A quartz furnace chamber is heated from outside by two equal resistance windings, one above the other and in series. Design the winding.

- Together, the two give about 3.6 kW at 230 V when hot, and draw at most 17.5 A at 240 V when cold.
- The wire may reach 1250 °C, in air.
- Twelve upright ceramic combs, evenly spaced round the furnace's axis, carry the turns. Their notches open outward, are 2.6 mm high and repeat every 5.4 mm of height. From each comb to the next, anticlockwise seen from above, they stand 0.45 mm higher. The notches' round ends are centred 130 mm from the axis.
- The insulation's bore is 274 mm in diameter. The hot winding must not press on it.
- Each winding starts at a terminal rod and ends at a link on the opposite side of the furnace, 99.9 mm higher or lower. Both connections are permanent, at 130 mm radius.
- One design serves both positions.
- Yearly need: 100.

Resistance, temperature and the combs settle this part. At 1250 °C in air, nickel-chromium wire is past its limit of about 1200 °C, so I use FeCrAl, which protects itself with a skin of alumina. It is wound on a mandrel at its final pitch, right-handed, as the notches rise.

The height of 99.9 mm at a pitch of 5.4 mm gives 18.5 turns. The half turn brings the two ends to opposite sides. Turned by 180° about the furnace's axis, the same coil serves above the link.

At 130 mm radius the wire is 15.1 m long. With 2 mm wire, one coil has 1.45 × 15.1 / 3.14 = 7.0 Ω cold and about 4% more hot. The pair then gives 230² / 14.5 = 3.65 kW, and draws 17.2 A cold at 240 V. Wire of 1.8 mm would give only 3.0 kW; 2.2 mm would draw 21 A.

The wire has 0.6 mm of play in the notches, so it can slide. Heat makes its radius grow by 130 × 15e-6 × 1230 = 2.4 mm, and 6 mm is free before it meets the insulation.

The part in CadQuery (millimetres):

```python
"""Heater coil."""

import math
import cadquery as cq

HOT_H = 216
WIRE_D, COIL_R, COIL_TURNS = 2, 130, 18.5  # two coils in series: 30.2 m of FeCrAl, 14.5 ohms hot
BAND_PITCHES = 3  # left unwound between the coils, where the thermocouples' tubes pass
COIL_LEVELS = round(2 * COIL_TURNS + BAND_PITCHES)
COIL_PITCH = HOT_H / COIL_LEVELS
X = cq.Vector(1, 0, 0)

path = cq.Wire.makeHelix(COIL_PITCH, COIL_TURNS * COIL_PITCH, COIL_R)
start = cq.Plane(origin=(COIL_R, 0, 0), xDir=X, normal=(0, 2 * math.pi * COIL_R, COIL_PITCH))

result = cq.Workplane(start).circle(WIRE_D / 2).sweep(path, isFrenet=True)
```
